A 115 kg shuttle carriage stands on four size 25 rail blocks, and at one of them the ball screw must also take hold; twenty of this part are needed a year. From the centre of the block's top, with M6 threads on a 35 mm square, a 25 mm thick leg stands above on a line 7.5 mm outward, with dowels at ±35 and M8 screws at ±63 along the rail, while the screw's nut housing, 72 mm across and 40 along, is centred 100 mm outward with its top level with the block's and M6 threads at ±28 across and ±12 along. The screw pushes along the rail, 28 mm below that level, with up to 2,000 N, and a 14 mm buffer at the rail's end, centred 10 mm below it, must meet the part 53 mm from centre, on the side away from the rail's other block, before it touches the 84 mm long block. The rail's top lies 18 mm below that same level.

Block and nut housing share one level, so a single flat underside can sit on both. The part is milled from 6061 and anodised: a 150 x 56 mm foot, 15 mm thick, with a 60 mm wide arm reaching 140 mm outward over the housing.

At the arm's root the lever is 72 mm, so the screw's peak bends it with 2,000 x 72 / (15 x 60² / 6) = 16 MPa. The push also acts 35.5 mm below mid-thickness and twists the arm with about 19 MPa. Both are low for this alloy.

At each end a 10 mm thick nose hangs 16 mm down, from 43 to 53 mm off centre. The noses clear the rail's top by 2 mm and leave 1 mm to the block. One of them meets the buffer, so the block's end seals are never struck; the other has no buffer to meet and could be left off.

Two dowel holes reamed to 6.02 mm place the leg, and its M8 screws are tapped through the full 15 mm. Screws to block and housing have sunk heads. Outline corners have a 6 mm radius.

The part in CadQuery (millimetres):

```python
"""Drive foot."""

import cadquery as cq

WORK_Y = 570  # the line midway between the two rails
M6_CLEARANCE, M6_COUNTERBORE = 6.6, 11
DOWEL_SLIP = 6.02
RAIL_HOLES = 35  # HGR25 with HGH25CA
HOUSING_W = 72
HOUSING_HOLES = (28, 12)
GAUGE = 980
SCREW_Y = 1160
LEG_T = 25
LEG_FRONT = 60
LUG_L = 150
LUG_HOLES = 63
FOOT_W, FOOT_T, FOOT_NOSE, FOOT_NOSE_H = 56, 15, (43, 53), 16  # a nose at each end of the rail block; one of them meets the buffer
LEG_PIN_X = 35
RAIL_Y = (WORK_Y - GAUGE / 2, WORK_Y + GAUGE / 2)
LEG_Y = RAIL_Y[0] - LEG_FRONT - LEG_T / 2  # the middle of the leg, inward from the rail
reach = SCREW_Y - RAIL_Y[1] + HOUSING_W / 2 + 4

# The plate on the rail block, with an arm out to the screw
foot = (
    cq.Workplane("XY")
    .box(LUG_L, FOOT_W, FOOT_T, centered=(True, True, False))
    .union(
        cq.Workplane("XY")
        .center(0, -reach / 2)
        .rect(60, reach)
        .extrude(FOOT_T)
    )
    .edges("|Z")
    .fillet(6)
)

# Noses
nose_x = sum(FOOT_NOSE) / 2
foot = foot.union(
    cq.Workplane("XY")
    .pushPoints([(-nose_x, 0), (nose_x, 0)])
    .rect(FOOT_NOSE[1] - FOOT_NOSE[0], FOOT_W)
    .extrude(-FOOT_NOSE_H)
)

top = (0, 0, FOOT_T)
leg_y = -(LEG_Y - 2 * (RAIL_Y[0] - LEG_FRONT - LEG_T / 2)) if LEG_Y > 0 else LEG_Y

# Dowel holes for the leg
foot = (
    foot.faces(">Z").workplane(origin=top)
    .pushPoints([(-LEG_PIN_X, LEG_FRONT + LEG_T / 2 - RAIL_Y[0]), (LEG_PIN_X, LEG_FRONT + LEG_T / 2 - RAIL_Y[0])])
    .hole(DOWEL_SLIP)
)

# Counterbored holes for the screws into the rail block
foot = (
    foot.faces(">Z").workplane(origin=top)
    .rarray(RAIL_HOLES, RAIL_HOLES, 2, 2)
    .cboreHole(M6_CLEARANCE, M6_COUNTERBORE, 6.5)
)

# Counterbored holes for the screws into the nut housing
foot = (
    foot.faces(">Z").workplane(origin=top)
    .center(0, RAIL_Y[1] - SCREW_Y)
    .rarray(2 * HOUSING_HOLES[1], 2 * HOUSING_HOLES[0], 2, 2)
    .cboreHole(M6_CLEARANCE, M6_COUNTERBORE, 7)
)

# Tapped holes for the leg's screws
foot = (
    foot.faces(">Z").workplane(origin=top)
    .pushPoints([(-LUG_HOLES, LEG_FRONT + LEG_T / 2 - RAIL_Y[0]), (LUG_HOLES, LEG_FRONT + LEG_T / 2 - RAIL_Y[0])])
    .hole(8)
)

result = foot
```
